Design the housing for a pipe crawler's controller and modem. Both boards are 132 × 70, with holes 122 × 60 apart, and their stack stands 46 mm high. The box must keep out water to IP67, and a 4 mm cover, flat inside, shuts its rear.

Datum: centre line, deck top, and the cover's seat, with y forward. The deck has 5.5 mm holes at x ±75, y 17 and 45, and a 20 mm cable way at y 33. Sockets on the left: M12 at y 23, heights 51 and 73. On the right: M16 at y 23, height 51; M12 at y 23, height 73, and at y 37, height 89. One M12 socket faces forward at x −40, height 62. Guard-roller brackets bolt to the front at x ±79, heights 82 and 98. A camera and a sensor holder stand on top, with 4.5 mm holes at x ±27, y 10 for the camera, and at x 44 and 53, y 23 for the holder. Ten a year.

Ten boxes a year don't pay for a casting pattern, and a milled box has no welds to leak. I cut it from solid aluminium 6061-T6, 170 × 108 × 60, with one pocket open to the rear.

The pocket is 146 × 84 and 50 deep, which leaves 7 mm round the boards and about 4 above the stack. Its 8 mm corners suit a stout cutter at that depth.

The walls are 12 mm thick. They carry the side sockets' threads, and their rim has room for a 1.5 mm seal cord with 24 M3 screws outside it, so no screw hole passes the seal. The bracket threads at ±79 also lie in the solid rim, beside the pocket.

The floor is 10 mm. The board threads end blind in it, with over 1 mm left below the drill's point. Round the cable way a shallow 25 mm recess takes an O-ring against the deck.

CAD program (CadQuery, mm):

```python
"""Main box, laid on its front with the opening up: from the middle of the front face, x is to the right, y up and z to the rear.

In BOX_FEET, WIRE_WAY_Y, BOX_SOCKETS and the screws of front and top, y counts forward from 7 behind the cover's seat, and z up from 199 below the deck top.
"""

import cadquery as cq

FORE = (0, 1, 0)
AFT = (0, -1, 0)
UP = (0, 0, 1)
DOWN = (0, 0, -1)
PITCH = {3: 0.5, 4: 0.7, 5: 0.8, 6: 1, 8: 1.25, 12: 1.75}
GROOVE_W = 2
GROOVE_DEPTH = 1.15
DECK_UNDER = 193
DECK_T = 6
DECK_TOP = DECK_UNDER + DECK_T
BOX_W, BOX_H, BOX_DEPTH, BOX_RIM, BOX_FLOOR, BOX_CHAMFER = 170, 108, 60, 12, 10, 6
COVER_T = 4
RIB_H = 3
BOX_Z, BOX_FRONT = DECK_TOP + BOX_H / 2, RIB_H + COVER_T + BOX_DEPTH
COVER_SCREWS = [(s * 79.5, (k - 2.5) * 16.4) for s in (-1, 1) for k in range(6)] + [((k - 2.5) * 26.6, s * 49) for s in (-1, 1) for k in range(6)]
BOX_FEET, WIRE_WAY_Y = [(s * 75, y) for s in (-1, 1) for y in (24, 52)], 40
BOX_SOCKETS = [(-1, 30, 272, FORE, 12), (-1, 30, 250, DOWN, 12), (1, 30, 272, FORE, 12), (1, 30, 250, DOWN, 16), (1, 44, 288, UP, 12)]  # side, y, z, the plug's way, thread
STEPPER_SOCKET = (-40, 8)  # in the main box's floor
BOARD_INSET = 5
CONTROLLER = (132, 70)
WAY_D = 20
ANGLE_SCREWS = [(-27, 17), (27, 17)]
HOLDER_Y, HOLDER_T, HOLDER_SCREW_X = 24, 12, (44, 53)
FORK_SCREWS = [(79, 281), (79, 297)]


def corners(x, y):
    return [(-x, -y), (x, -y), (x, y), (-x, y)]


def level(spots, z):
    return [(x, y, z) for x, y in spots]


def rounded(width, height, radius, z, depth):
    """A block with rounded upright edges, standing on z."""
    return cq.Workplane("XY", origin=(0, 0, z)).rect(width, height).extrude(depth).edges("|Z").fillet(radius)


def bore(spots, way, *wall):
    """Cutters for a round hole at each spot of a face that looks along way; wall is (diameter, depth) from the mouth down to the axis."""
    profile = [(0, 0), *((d / 2, -z) for d, z in wall)]
    cutter = cq.Workplane("XZ").polyline(profile).close().revolve(360, (0, 0, 0), (0, 1, 0)).val()
    return cq.Workplane("XY").newObject([cutter.moved(cq.Location(cq.Plane(origin=spot, normal=way))) for spot in spots])


def drill(spots, way, d, depth):
    return bore(spots, way, (d, 0), (d, depth), (0, depth))


def tap(spots, way, size, depth):
    """A blind thread, drilled three pitches deeper, with the drill's point."""
    core, floor = size - PITCH[size], depth + 3 * PITCH[size]
    return bore(spots, way, (size, 0), (size, depth), (core, depth), (core, floor), (0, floor + 0.3 * core))


def cord_groove(width, height, radius, z):
    """The cutter of a face groove for seal cord, given by its middle line."""
    outer, inner = (
        rounded(width + s * GROOVE_W, height + s * GROOVE_W, radius + s * GROOVE_W / 2, z - GROOVE_DEPTH, GROOVE_DEPTH)
        for s in (1, -1)
    )
    return outer.cut(inner)


def board_holes(size):
    return corners(size[0] / 2 - BOARD_INSET, size[1] / 2 - BOARD_INSET)


BOX_CORD = (BOX_W - 2 * BOX_RIM + 5, BOX_H - 2 * BOX_RIM + 5, 10.5)
HOLDER_SCREWS = [(x, HOLDER_Y + HOLDER_T / 2) for x in HOLDER_SCREW_X]

box = (
    cq.Workplane("XY")
    .box(BOX_W, BOX_H, BOX_DEPTH, centered=(True, True, False))
    .edges("|Z")
    .chamfer(BOX_CHAMFER)
    .cut(rounded(BOX_W - 2 * BOX_RIM, BOX_H - 2 * BOX_RIM, 8, BOX_FLOOR, BOX_DEPTH))
    .cut(cord_groove(*BOX_CORD, BOX_DEPTH))
    .cut(tap(level(COVER_SCREWS, BOX_DEPTH), UP, 3, 7))
    .cut(tap(level(board_holes(CONTROLLER), BOX_FLOOR), UP, 3, 6.5))
    .cut(tap([(s * x, z - BOX_Z, 0) for s in (-1, 1) for x, z in FORK_SCREWS], DOWN, 5, 10.5))
    .cut(tap([(x, -BOX_H / 2, BOX_FRONT - y) for x, y in BOX_FEET], AFT, 5, 11.5))
    .cut(bore([(0, -BOX_H / 2, BOX_FRONT - WIRE_WAY_Y)], AFT, (25, 0), (25, GROOVE_DEPTH), (WAY_D, GROOVE_DEPTH), (WAY_D, BOX_RIM), (0, BOX_RIM)))
    .cut(tap([(x, BOX_H / 2, BOX_FRONT - y) for x, y in ANGLE_SCREWS + HOLDER_SCREWS], FORE, 4, 7.5))
)
for s, y, z, _, size in BOX_SOCKETS:
    box = box.cut(drill([(s * BOX_W / 2, z - BOX_Z, BOX_FRONT - y)], (s, 0, 0), size, BOX_RIM + 6))  # pitch 1
box = box.cut(drill([(*STEPPER_SOCKET, 0)], DOWN, 12, BOX_FLOOR))

result = box
```
